Piston for an air damper, five a year. It runs in a 26 mm anodised bore without grease and mustn't touch it with metal. Its underside is z = 0, and with the rod in, the cylinder's end is at z = 11.3.

It carries a 26 x 20 x 3 U-cup with its lips down, kept on by a 20 x 0.5 spiral ring, and a guide strip 2.5 mm wide and 1.55 mm thick. The strip takes 15 N sideways at worst. It should sit as high as possible, far from the rod's bearing below.

From below, a 6.94 mm spigot enters 2 mm to centre the piston, and an M3 cap screw from above clamps it. An 18 mm flap lies against the underside. Going down, the piston holds up to 20 N of suction. Going up, air must pass through it freely, compared with the cylinder's 1.5 mm intake.

The room above allows a 10 mm piston with 1.3 mm to spare. It is turned from 6061 and anodised, 25.5 mm across, which gives the metal 0.25 mm a side in the bore, more than the strip's play can use up.

The strip's groove is 1 mm from the top. Its root is 22.8 mm across and it is 2.6 mm wide, which keeps the strip free after coating. The strip bears 15 / (26 × 2.5) = 0.23 MPa, light work for such a strip.

Below, the body steps down to a 20 mm spigot. The U-cup slides on over a chamfer, stops at a shoulder 4.8 mm up, and is held by the spiral ring in a 0.6 mm groove.

Four 2.5 mm ports at 6.5 mm radius total 19.6 mm², eleven times the intake. The flap covers them with 1.25 mm to spare outside. A 7 mm pilot bore centres the spigot, and a 5 mm deep counterbore sinks the screw's head below the crown.

The model, in build123d:

```python
"""Piston. Carries a lip seal below and a guide band above. Its origin is on the valve's face."""

from build123d import *

ON_TOP = (Align.CENTER, Align.CENTER, Align.MIN)
M3_CLEAR = 3.4
SMALL_LEAD_IN = 0.3
CAP_BORE = 6
BORE_D = 26
PISTON_D, PISTON_LENGTH, PISTON_BORE_DEPTH = BORE_D - 0.5, 10, 5  # its metal stays clear of the bore
BAND_WIDTH = 2.5
BAND_T = 1.55
BAND_PLAY, BAND_LAND = 0.1, 1  # the play keeps the strip free once piston and bore are anodised
BAND_ROOT_D, BAND_GROOVE = BORE_D - 2 * BAND_T - BAND_PLAY, BAND_WIDTH + BAND_PLAY  # the strip's groove
CUP_BORE = 20
CUP_SHOULDER, CUP_LEAD = 4.8, 0.5  # the cup slides onto a spigot, up to this shoulder
RETAINER_ROOT_D = 19.2
RETAINER_GROOVE = 0.6
RETAINER_Z = 1.1
BAND_GROOVE_Z = PISTON_LENGTH - BAND_LAND - BAND_GROOVE / 2
VALVE_PORTS, VALVE_PORT_D, VALVE_PORT_R = 4, 2.5, 6.5
PILOT_BORE, PILOT_DEPTH = 7, 2  # the spigot that enters from below centres the piston


def groove(root_d, z, width):
    """The section of a square groove, centred on z."""
    with BuildSketch(Plane.XZ, mode=Mode.PRIVATE) as section:
        with Locations((root_d / 2, z)):
            Rectangle(3, width, align=(Align.MIN, Align.CENTER))
    return section.sketch


with BuildPart() as piston:
    Cylinder(CUP_BORE / 2, CUP_SHOULDER, align=ON_TOP)
    chamfer(piston.edges().sort_by(Axis.Z)[0], CUP_LEAD, SMALL_LEAD_IN, reference=piston.faces().filter_by(GeomType.CYLINDER)[0])
    with Locations((0, 0, CUP_SHOULDER)):
        Cylinder(PISTON_D / 2, PISTON_LENGTH - CUP_SHOULDER, align=ON_TOP)
    chamfer(piston.edges().sort_by(Axis.Z)[-1], SMALL_LEAD_IN)
    revolve(groove(RETAINER_ROOT_D, RETAINER_Z + RETAINER_GROOVE / 2, RETAINER_GROOVE), Axis.Z, mode=Mode.SUBTRACT)
    revolve(groove(BAND_ROOT_D, BAND_GROOVE_Z, BAND_GROOVE), Axis.Z, mode=Mode.SUBTRACT)
    with Locations((0, 0, PISTON_LENGTH)):
        CounterBoreHole(M3_CLEAR / 2, CAP_BORE / 2, PISTON_BORE_DEPTH)
    Cylinder(PILOT_BORE / 2, PILOT_DEPTH, align=ON_TOP, mode=Mode.SUBTRACT)
    with PolarLocations(VALVE_PORT_R, VALVE_PORTS):
        Hole(VALVE_PORT_D / 2)

result = piston.part
```
